A jet-driven toy vehicle needs tyres for its two rear wheels, 100,000 a year. It runs on hard floors, often wet ones, at up to about 5 m/s.

The axle must be 33.5 mm above the floor, because the vehicle's nozzle has to meet a fixed launcher. The wheel's rim is 49 mm in diameter and 4.6 mm wide, with a groove in its middle 2 mm wide and 1.4 mm deep. Taking the middle of that groove as datum, a sprocket beside the wheel leaves 10 mm free on the inner side; the outer side is open.

Each tyre carries up to 2.6 N. It is fitted at the factory without glue. It mustn't creep off sideways when a child pushes the vehicle across its wheels, and it should look like a digger's tyre.

The axle height fixes the outside of the fitted tyre at 67 mm. I make the bore 48 mm, so on the 49 mm rim the rubber is stretched by 2% and holds itself. Stretch alone could let it creep sideways, so a tongue 2 mm wide and 1.4 mm high runs round the bore and lies in the rim's groove.

The stretch also swells the outside, since rubber keeps its volume. A tyre moulded at 67 mm would measure about 67.7 mm on the rim, which would put the axle about 0.35 mm too high. So I mould it at 66.3 mm, and on the rim it measures √(66.3² + 49² − 48²) = 67.0 mm.

The tyre is 14 mm wide, 7 mm each side of the groove, which keeps it 3 mm from the sprocket. At 2.6 N it needs no air chamber or insert, so it is solid.

For the digger look, each edge has 30 notches, 2.2 mm deep and 3 mm wide, and the two rows are staggered by half a step. Each notch reaches 4.4 mm in from its side, so a continuous band is left in the middle and the wheel rolls smoothly.

It is pressed in natural rubber, which grips a floor well, in a mould parted through the middle of the tongue.

CAD program (CadQuery, mm):

```python
"""Tyre."""

import cadquery as cq

TYRE_D, TYRE_WIDTH, TYRE_BORE = 67, 14, 48  # the outside as fitted, the bore as moulded
MOULDED_D = TYRE_D - 0.7  # the stretch on the rim swells it to TYRE_D
TYRE_SHOULDER, TYRE_LIP = 2.5, 1.5
TREAD_COUNT, TREAD_NOTCH = 30, (2.2, 3, 4.4)  # deep, wide, along the axle
TONGUE_WIDTH = 2
TONGUE_DEPTH = 1.4

section = (
    cq.Sketch()
    .push([((MOULDED_D + TYRE_BORE) / 4, 0)])
    .rect((MOULDED_D - TYRE_BORE) / 2, TYRE_WIDTH)
    .reset()
    .vertices(">X")
    .fillet(TYRE_SHOULDER)
    .reset()
    .vertices("<X")
    .fillet(TYRE_LIP)
    .reset()
    .push([(TYRE_BORE / 2, 0)])
    .rect(2 * TONGUE_DEPTH, TONGUE_WIDTH)
    .reset()
    .clean()
)
part = cq.Workplane("XZ").placeSketch(section).revolve(360, (0, 0, 0), (0, 1, 0))

for way, turn in ((1, 0), (-1, 180 / TREAD_COUNT)):
    notches = (
        cq.Workplane("XY", origin=(0, 0, way * TYRE_WIDTH / 2))
        .polarArray(MOULDED_D / 2, turn, 360, TREAD_COUNT)
        .rect(2 * TREAD_NOTCH[0], TREAD_NOTCH[1])
        .extrude(TREAD_NOTCH[2], both=True)
    )
    part = part.cut(notches)

result = part
```
